Hirers connect their own single-core cables to a generator set, and this part must hold the cables so that no pull reaches the studs about 200 mm above the deck. It spans a compartment 491 mm wide between two steel sheets; measured from the left sheet, four cables rise through 38 mm holes at 110, 200, 290 and 380 mm and an earth cable through a 26 mm hole at 428 mm, all in one row, with 11 mm of entry plate and flap on the deck and a front 60 mm ahead of the cables' centres: fixed sheet up to 43 mm above the deck, and over that a cover which comes off to reach the studs. The plate that carries the studs slides in from the front after this part is welded in, with its lower edge 66 mm above the deck. Allow a tug of 500 N, which the entry hole turns straight down, on any one cable; the cables are changed at every hire, behind a door, and 400 parts are needed a year.

Each cable needs a place for a strap, just above the hole through which it rises. A rail right across the compartment gives all five theirs in one piece. It is cut by laser and folded from 2 mm DC01, welded in at both ends and powder coated with the cabinet.

The rail is a channel 40 mm high with 10 mm flanges. A 500 N tug in the middle gives 500 x 491 / 4 = 61 N m, and on about 980 mm³ that is 63 MPa, under half of the 140 MPa from which DC01 may yield. A flat strip of the same height has only 533 mm³ and would see 115 MPa.

The web stands 16 mm ahead of the cables' centres, so a cable can be drawn against it. Ten slots of 6 x 16 mm lie in pairs, one at each edge of every entry hole: the strap goes in at one side of its cable and comes back at the other.

The straps are threaded by hand from above, with the cover off, and that sets the flanges. The rail's lower edge is 18 mm above the deck, which puts the slots 30 to 46 mm up, behind the fixed front; between that front's edge and the rail's upper flange only 13 mm is open. The rail cannot go up to meet the opening: the slots would have to rise 13 mm to clear the front, and the rail's top edge is 58 mm above the deck, only 8 mm under the way of the studs' plate. So fingers come over the front's edge and down between front and rail. Flanges of 22 mm would bring the stress down to 33 MPa, but leave only 60 - 16 - 22 = 22 mm there, in which a finger of about 20 mm can hardly move. Flanges of 10 mm leave 34 mm. A strap stands on edge in its slot, so finger and thumb hold it from left and right, and only the thickness of one finger has to fit. With no upper flange at all, a cut edge instead of a round fold would rub on the cables.

The part in build123d (millimetres):

```python
"""Anchor rail."""

import math
from functools import cache
from build123d import *

BAY_HALF = 405  # between the corner posts
SHEET = 2  # canopy and cabinet
X, Y, Z = Vector(1, 0, 0), Vector(0, 1, 0), Vector(0, 0, 1)
BOTH = (1, -1)
CABINET_HALF = BAY_HALF - SHEET
CABINET_IN = CABINET_HALF - SHEET
DIVIDER_X = -90
MCCB = (200, 1300)
BAR_PITCH = 90
BAR_XS = [MCCB[0] + k * BAR_PITCH for k in (-2, -1, 0, 1)]  # N, L1, L2, L3
LOAD_EARTH = (338, 885)
ENTRY_HOLES = [*((x, 38) for x in BAR_XS), (LOAD_EARTH[0], 26)]
CUT = Mode.SUBTRACT


def outline(*points):
    """A face through (u, v) points; (u, v, radius) rounds that corner."""
    spots, corners, edges = [Vector(*p[:2]) for p in points], [], []
    for k, (point, spot) in enumerate(zip(points, spots)):
        if len(point) < 3 or not point[2]:
            corners.append([spot])
            continue
        back, on = ((spots[(k + step) % len(spots)] - spot).normalized() for step in (-1, 1))
        half, r = math.acos(back.dot(on)) / 2, point[2]
        corners.append([spot + back * (r / math.tan(half)), spot + (back + on).normalized() * (r / math.sin(half) - r), spot + on * (r / math.tan(half))])
    for here, following in zip(corners, corners[1:] + corners[:1]):
        if len(here) == 3:
            edges.append(Edge.make_three_point_arc(*here))
        if (following[0] - here[-1]).length > 1e-6:
            edges.append(Edge.make_line(here[-1], following[0]))
    return [Face(Wire(edges))]


def bent(points, t, r=None):
    """The section of a folded sheet, inside radius r. The points run along one face; the metal lies to their left."""
    spots, r = [Vector(*p) for p in points], r or (t if t < 6 else math.ceil(1.2 * t))
    lefts = [Z.cross((b - a).normalized()) for a, b in zip(spots, spots[1:])]
    near, far = [], []
    for spot, a, b in zip(spots, lefts[:1] + lefts, lefts + lefts[-1:]):
        turn, other = a.cross(b).Z, spot + (a + b) * (t / (1 + a.dot(b)))
        radii = (0, 0) if abs(turn) < 1e-9 else (r + t, r) if turn > 0 else (r, r + t)
        near.append((spot.X, spot.Y, radii[0]))
        far.append((other.X, other.Y, radii[1]))
    return outline(*near, *reversed(far))


def rect(u0, u1, v0, v1, r=0):
    return outline((u0, v0, r), (u1, v0, r), (u1, v1, r), (u0, v1, r))


def rects(w, h, centres=((0, 0),), r=0):
    return [face for u, v in centres for face in rect(u - w / 2, u + w / 2, v - h / 2, v + h / 2, r)]


def pad(sketch, axis, start, end, mode=Mode.ADD, at=Location(), draft=0):
    """Extrudes a sketch along X, Y or Z from start to end; at places the feature."""
    plane = Plane.YZ if axis == X else Plane.XZ if axis == Y else Plane.XY
    place = at * Pos(axis * start) * plane.location
    faces, way = [face.moved(place) for face in sketch], way_in(at, axis) * math.copysign(1, end - start)
    if draft:
        faces = [face if face.normal_at().dot(way) > 0 else -face for face in faces]
    extrude(faces, amount=abs(end - start), dir=way, taper=draft, mode=mode)


def point_in(frame, point):
    return (frame * Pos(Vector(point))).position


def way_in(frame, way):
    return point_in(frame, way) - frame.position


@cache
def make_anchor_rail():
    """The load cables are strapped to it, so that no pull reaches the studs.
    The left sheet is at x = -90; y = 0 is the web's face toward the cables, and z = 0 the rail's lower edge."""
    with BuildPart() as rail:
        pad(bent([(-10, 0), (0, 0), (0, 40), (-10, 40)], SHEET), X, DIVIDER_X, CABINET_IN)  # short flanges: fingers reach the slots from above
        pad(rects(6, 16, [(x + s * d / 2, 20) for x, d in ENTRY_HOLES for s in BOTH], 2), Y, -SHEET, 0, CUT)
    return rail.part


result = make_anchor_rail()
```
